This cover sits on top of a servo motor. It brings the power lead in from the front, seals it and holds it against pull.

Datum: the middle of the screw pattern on the motor's flat pad, x to the rear, z up. M3 threads lie at x ±12, y ±14.5. A 1 mm gasket goes underneath and must end 0.8 thick. The lead is 7 in diameter, with its axis at z 7.8. Two ribs below it, at x −2.5 and 1, have their tops at z 5.0; the sheath must be squeezed to 5.6 against them. Its cores turn down into the motor at x 9.5. An earth screw at x 0.5, 5.5 to one side, stands 3.6 high.

A rubber bush seals the lead. It needs a round 8.5 hole about 6.5 long, with a flat face in front for its 10.5 lip. The pad is 40 wide, free from x −19 to 22. Behind x 15 stay below z 4, as another lead bends aside there. Coolant splashes it. 10,000 a year.

The hood has to clamp the lead and keep coolant out, so it is a die casting in A380 with 1.7 mm walls. The foot is 36 × 40 × 2 mm. Under each screw a 6 mm boss stands 0.8 mm down and stops the foot on the pad, so the gasket cannot be crushed.

The body is 21 mm wide and 13 mm high, which covers the earth screw and the cores' bend. Two ribs hang from the roof above the two in the motor. They end 9.8 mm above the foot's underside, 10.6 mm above the pad, and that leaves 5.6 mm for the sheath. Tightening the four screws closes the clamp.

The nozzle is 11.5 mm across and reaches 4.5 mm forward, which gives the bush its length and its face. The foot's top lies 5.0 mm below the hole's axis and the bush's lip reaches 5.25 mm down, so on a plain foot the lip would foul by 0.25 mm. The foot's top therefore has a recess in front of the nozzle, 0.5 mm deep, 5 mm wide and 2 mm long. It leaves 0.25 mm free under the lip, and 1.5 mm of foot below. The nozzle's sides run straight down to the foot, so the die opens in one direction without a slide. The 8.5 mm hole lies across that direction and is drilled afterwards.

The part in FreeCAD (millimetres):

```python
"""Power hood. z = 0 is the foot's underside, 0.8 above the motor's pad."""

import math
import FreeCAD as App
import Part
from FreeCAD import Vector

M3_CLEAR = 3.4
OUTER_DRAFT = 1.5
INNER_DRAFT = 3
HOOD_GASKET_T = 1
SQUEEZE = 0.8
FOOT_L = 36
FOOT_W = 40
FOOT_T = 2
FOOT_SCREWS = (24, 29)
HOOD_X, HOOD_W, HOOD_H, HOOD_WALL, HOOD_BEVEL, HOOD_SLOPE = (-7.5, 13), 21, 13, 1.7, 3, 5
NOZZLE_D, NOZZLE_L, NOZZLE_Z, NOZZLE_BORE, POWER_CABLE_D = 11.5, 4.5, 7, 8.5, 7
HOOD_BLEND_R = 1
LIP_ROOM_L, LIP_ROOM_W, LIP_ROOM_DEPTH = 2, 5, 0.5  # recess in the foot: the bush's lip reaches 0.25 below the foot's top
JAWS_X = (-2.5, 1)
JAW_T = 1.4
JAW_GAP = 5.6
HOOD_STOP_D, HOOD_STOP_H = 6, HOOD_GASKET_T * SQUEEZE  # bosses under the foot stop the hood on its gasket
NOZZLE_X = HOOD_X[0] - NOZZLE_L


def lean(depth, angle):
    return abs(depth) * math.tan(math.radians(angle))


FOOT_HOLES = [(a * FOOT_SCREWS[0] / 2, b * FOOT_SCREWS[1] / 2) for a in (-1, 1) for b in (-1, 1)]


def rounded_rectangle(x, length, width, r, z):
    """Wire of a rectangle with rounded corners, centred on (x, 0) at height z."""
    x0, x1, y = x - length / 2, x + length / 2, width / 2
    up = Vector(0, 0, 1)
    return Part.Wire([
        Part.makeLine(Vector(x0 + r, -y, z), Vector(x1 - r, -y, z)),
        Part.makeCircle(r, Vector(x1 - r, r - y, z), up, 270, 360),
        Part.makeLine(Vector(x1, r - y, z), Vector(x1, y - r, z)),
        Part.makeCircle(r, Vector(x1 - r, y - r, z), up, 0, 90),
        Part.makeLine(Vector(x1 - r, y, z), Vector(x0 + r, y, z)),
        Part.makeCircle(r, Vector(x0 + r, y - r, z), up, 90, 180),
        Part.makeLine(Vector(x0, y - r, z), Vector(x0, r - y, z)),
        Part.makeCircle(r, Vector(x0 + r, r - y, z), up, 180, 270),
    ])


def drafted(x, length, width, r, start, end, angle, tip_r=0):
    """A rounded rectangle drawn out from z = start to z = end, narrowing by the draft angle; a core's tip is rounded."""
    inset = lean(end - start, angle)
    prism = Part.makeLoft([
        rounded_rectangle(x, length, width, r, start),
        rounded_rectangle(x, length - 2 * inset, width - 2 * inset, r - inset, end),
    ], True, True)
    if tip_r:
        prism = prism.makeFillet(tip_r, [e for e in prism.Edges if abs(e.CenterOfMass.z - end) < 1e-4])
    return prism


def cone(x, y, diameter, start, end, angle):
    """A round boss or core pin from z = start to z = end, narrowing by the draft angle."""
    way = 1 if end > start else -1
    return Part.makeCone(diameter / 2, diameter / 2 - lean(end - start, angle), abs(end - start),
                         Vector(x, y, start), Vector(0, 0, way))


def extruded(points, direction):
    """The closed polygon through the points, extruded."""
    return Part.Face(Part.makePolygon(points + points[:1])).extrude(direction)


def hood_form(inset):
    """The hood's bevelled body, or its inside if inset by the wall."""
    x0, x1, half, top = HOOD_X[0] + inset, HOOD_X[1] - inset, HOOD_W / 2 - inset, HOOD_H - inset
    bevel, slope = HOOD_BEVEL - 0.6 * inset, HOOD_SLOPE - 0.6 * inset
    form = drafted((x0 + x1) / 2, x1 - x0, 2 * half, 1.5 if inset else 2, 0, top, INNER_DRAFT)
    front = [(-half, 0), (half, 0), (half, top - bevel - 0.5), (half - bevel - 0.5, top),
             (bevel + 0.5 - half, top), (-half, top - bevel - 0.5)]
    form = form.common(extruded([Vector(-FOOT_L, y, z) for y, z in front], Vector(2 * FOOT_L, 0, 0)))
    side = [(x0, 0), (x1, 0), (x1, top - slope), (x1 - 1.5 * slope, top), (x0, top)]
    form = form.common(extruded([Vector(x, -FOOT_W, z) for x, z in side], Vector(0, 2 * FOOT_W, 0)))
    form = form.removeSplitter()
    ridges = []
    for e in form.Edges:
        a, b = e.Vertexes[0], e.Vertexes[-1]
        along_y = abs(a.X - b.X) < 1e-4 and abs(a.Z - b.Z) < 1e-4 and abs(a.Y - b.Y) > 1e-4
        if along_y and 0 < e.CenterOfMass.x < x1 and e.CenterOfMass.z > top - slope - 1:
            ridges.append(e)
    return form.makeFillet(1.5, ridges)


def power_hood_casting():
    """The hood as it leaves the die, which parts under its foot."""
    foot = drafted(0, FOOT_L, FOOT_W, 2, 0, FOOT_T, 5)
    # the nozzle fills its rear end
    lip_room = drafted(NOZZLE_X - LIP_ROOM_L + (LIP_ROOM_L + 2) / 2, LIP_ROOM_L + 2, LIP_ROOM_W, 1,
                       FOOT_T, FOOT_T - LIP_ROOM_DEPTH, 5)

    r = NOZZLE_D / 2
    base = r + lean(NOZZLE_Z, OUTER_DRAFT)
    arch = Part.Arc(Vector(NOZZLE_X, r, NOZZLE_Z), Vector(NOZZLE_X, 0, NOZZLE_Z + r),
                    Vector(NOZZLE_X, -r, NOZZLE_Z)).toShape()
    legs = Part.makePolygon([Vector(NOZZLE_X, -r, NOZZLE_Z), Vector(NOZZLE_X, -base, 0),
                             Vector(NOZZLE_X, base, 0), Vector(NOZZLE_X, r, NOZZLE_Z)])
    nozzle = Part.Face(Part.Wire([arch] + legs.Edges)).extrude(Vector(NOZZLE_L + 1, 0, 0))
    nozzle = nozzle.cut(extruded([
        Vector(NOZZLE_X - lean(1, OUTER_DRAFT), -FOOT_W, -1),
        Vector(NOZZLE_X + lean(HOOD_H, OUTER_DRAFT), -FOOT_W, HOOD_H),
        Vector(NOZZLE_X - 1, -FOOT_W, HOOD_H),
        Vector(NOZZLE_X - 1, -FOOT_W, -1),
    ], Vector(0, 2 * FOOT_W, 0)))

    casting = foot.cut(lip_room).fuse(hood_form(0)).removeSplitter()
    casting = casting.fuse(nozzle).removeSplitter()
    on_foot = [e for e in casting.Edges
               if abs(e.CenterOfMass.z - FOOT_T) < 1e-4
               and all(abs(v.Z - FOOT_T) < 1e-4 for v in e.Vertexes)
               and HOOD_X[0] + 1 < e.CenterOfMass.x < HOOD_X[1]
               and abs(e.CenterOfMass.y) < HOOD_W / 2]
    casting = casting.makeFillet(HOOD_BLEND_R, on_foot)
    casting = casting.cut(hood_form(HOOD_WALL))
    for x in JAWS_X:
        casting = casting.fuse(drafted(x, JAW_T + 0.3, POWER_CABLE_D + 2, 0.7,
                                       HOOD_H - HOOD_WALL + 0.2, NOZZLE_Z + JAW_GAP / 2, 8, 0.4))
    for x, y in FOOT_HOLES:
        casting = casting.fuse(cone(x, y, HOOD_STOP_D, 0, -HOOD_STOP_H, 6))
        casting = casting.cut(cone(x, y, M3_CLEAR + 0.5, FOOT_T, -HOOD_STOP_H, 5))
    return casting.removeSplitter()


bore = Part.makeCylinder(NOZZLE_BORE / 2, NOZZLE_L + HOOD_WALL + 2, Vector(NOZZLE_X, 0, NOZZLE_Z), Vector(1, 0, 0))
hood = power_hood_casting().cut(bore)

result = hood
Part.show(result)
```
